Along each side of a 205 kg wet-process cabinet, a rail joins the front and rear corner blocks of the welded base frame. The blocks are stainless steel, 25 mm high, with facing ends 700.6 mm apart; a plastic side wall lies flat against the outside of blocks and rail, and a plastic spill tub lies on top of them. Measured from the front block, two 25 mm square cross rails meet the inner face at 289.3 and 617.3 mm. Through these and the tub come an estimated 62 kg of drives, posts, tub and plumbing and up to 24 L of spilled water or alkaline developer, together 840 N, while the cabinet's own weight goes down the corner posts to the feet. We need 40 rails a year.

Steady weight and occasional developer rule out plastic, which would creep, and plain steel, which would rust under the tub. I use 304 square tube, 25 × 25 × 3, sawn square to 700.6 mm and welded to the corner blocks. At 25 mm it is flush with the blocks and the cross rails, so the tub lies flat; the welds are dressed where a wall or the tub touches them.

To check the wall I put all 840 N at the middle of one rail and ignore the stiffness of its welded ends. The moment is 840 × 0.7006 / 4 = 147 N m. With a section modulus of about 1650 mm³ that gives 89 MPa, less than half of what 304 bears before it yields. The sag would be about 1.5 mm.

Nothing is screwed to this rail, so it has no holes. That leaves a saw cut as its only machining, which suits 40 a year.

CAD program (build123d, mm):

```python
"""Base side rail."""

from build123d import *

DEPTH = 826
WALL = 12.7  # 1/2 inch PP sheet
TUBE, TUBE_WALL, FOOT_BLOCK = 25, 3, (40, 50)


def size(limits):
    return limits[1] - limits[0]


CUT = Mode.SUBTRACT
STANDING = (Align.CENTER, Align.CENTER, Align.MIN)


def boss(diameter, zs, *centres, mode=Mode.ADD):
    with Locations(*(centres or [(0, 0)])), Locations((0, 0, zs[0])):
        Cylinder(diameter / 2, size(zs), align=STANDING, mode=mode)


def bore(diameter, zs, *centres):
    boss(diameter, zs, *centres, mode=CUT)


def frame_tube(length, home=None, *holes):
    with BuildPart() as tube:
        with BuildSketch():
            RectangleRounded(TUBE, TUBE, TUBE_WALL)
            Rectangle(TUBE - 2 * TUBE_WALL, TUBE - 2 * TUBE_WALL, mode=CUT)
        extrude(amount=length)
        for diameter, depth, places in holes:
            bore(diameter, (-depth, 0), *[home.inverse() * place for place in places])
    return tube.part


result = frame_tube(DEPTH - 2 * (WALL + FOOT_BLOCK[1]))
```
